This stub stands square on a 26 mm aluminium post and carries one end of a cross rail that sets the width of a toilet frame. With the post's axis as datum, the rail's 6 mm pin must lock it at 46 mm or 71 mm, against a pull of up to 1.1 kN, while 23 N·m bends the stub in the plane of the pin; the pin sits 24 mm inside the rail's end, where a plastic bush of 22.3 mm bore guides the stub, and the rail's own bore is 22.8 mm. A plastic guide with a shank for a 19 mm bore goes into the stub's free end and steadies it inside the rail, so a long hold at the wider setting is wanted. The finished side frame is powder coated, which adds about 0.16 mm to a diameter, and 80,000 stubs are needed a year.

A 22 × 1.5 mm tube suits both plastic parts: coated, it is 22.16 mm and runs in the 22.3 mm bush with 0.14 mm of play, and its bore is the 19 mm that the guide needs. It is 6061 aluminium, welded to the post and then aged with it.

One end is a 26 mm saddle, with tips left blunt at 7.5 mm from the post's axis. Two 6.5 mm cross holes lie at 46 and 71 mm. At 1.1 kN the pin bears on two walls: 1,100 / (2 × 6 × 1.5) = 61 MPa. Bending at a hole is 23 N·m over 277 mm³, or 83 MPa. The alloy takes both.

The free end is at 120 mm. At the wider setting the rail starts at 47 mm, so 73 mm of stub stays inside. Saddle and holes are cut in one jig, which keeps the holes square to the post.

The model, in CadQuery:

```python
"""Spigot. Along z, with its saddle round a post on the x axis."""

import cadquery as cq

TUBE_D, INNER_D = 26, 22  # hoops and rails; legs, braces and spigots
INNER_WALL = 1.5
HOLE_D, PITCH = 6.5, 25  # pin holes, with room for the coat, and the step of height and width
INNER_WIDTH = 416
SADDLE_TIP = 7.5  # from a post's axis to the blunt tips of a saddle, under the weld
SPIGOT_REACH, SPIGOT_HOLES = 120, 2
RAIL_LENGTH, RAIL_HOLE_AT = 398, 24
POST_X = (INNER_WIDTH + TUBE_D) / 2
RAIL_PIN_X = RAIL_LENGTH / 2 - RAIL_HOLE_AT
SPIGOT_HOLES_AT = [POST_X - RAIL_PIN_X + k * PITCH for k in range(SPIGOT_HOLES)]


def drilled_tube(d, wall, start, end, holes):
    """A straight tube along z, with pin holes along y."""
    pins = (
        cq.Workplane("XZ")
        .pushPoints([(0, z) for z in holes])
        .circle(HOLE_D / 2)
        .extrude(d, both=True)
    )
    return (
        cq.Workplane("XY")
        .workplane(offset=start)
        .circle(d / 2)
        .circle(d / 2 - wall)
        .extrude(end - start)
        .cut(pins)
    )


post = cq.Workplane("YZ").circle(TUBE_D / 2).extrude(TUBE_D, both=True)
spigot = drilled_tube(INNER_D, INNER_WALL, SADDLE_TIP, SPIGOT_REACH, SPIGOT_HOLES_AT).cut(post)

result = spigot
```
